A table's head section tilts on a level 20 mm pin, and this side member links the pin to the section's two cross plates on the side away from the drive. Taking the pin's axis as datum, the first plate, 8 mm thick and slotted for this member, has its middle 31 mm toward the head; the second plate's near face is at 319 mm; both plates' lower edges are 38 mm below. The pin turns in a flanged bush of 23 mm outside diameter. From 67 mm headward, sliding bearing blocks pass 16.5 mm above the axis. The pin loads the member with up to 0.6 kN; 120 are built a year.

The blocks set the upper limit, and the plates' lower edges the lower one. Between them runs a straight bar, 43 mm high, whose top is 5 mm above the axis, 11.5 mm under the blocks.

Only at the hinge, where no block comes, does it rise into an eye of 24 mm radius. That leaves 12.5 mm of steel round the bush.

It is laser-cut from 8 mm S235, with the bush's seat reamed. It passes through the first plate's slot, whose end rests on its top and sets that plate's height. It butts against the second plate, which is welded on flush with the bar's lower edge.

The shallowest section is just ahead of the eye, where the plate is about 34 mm high. The pin turns freely and passes on no moment, so 600 N × 23 mm = 14 N m gives only 9 N/mm² there.

The model, in CadQuery:

```python
"""Head cheek."""

import cadquery as cq

NECK_X = -530
NECK_Z = 650
PLATE = 8
BUSH_OD = 23
HEAD_CHEEK_Z = (612, 655)
NECK_R = 24
HEAD_PLATES_X = (-561, -853)

front, (low, top) = HEAD_PLATES_X[1] + PLATE / 2 - NECK_X, (z - NECK_Z for z in HEAD_CHEEK_Z)

neck = cq.Workplane("XZ").circle(NECK_R).extrude(PLATE / 2, both=True)
arm = (
    cq.Workplane("XZ")
    .polyline([(0, top), (front, top), (front, low), (-2 * NECK_R, low), (0, 4 - NECK_R)])
    .close()
    .extrude(PLATE / 2, both=True)
)
bore = cq.Workplane("XZ").circle(BUSH_OD / 2).extrude(PLATE, both=True)

cheek = neck.union(arm).cut(bore)

result = cheek
```
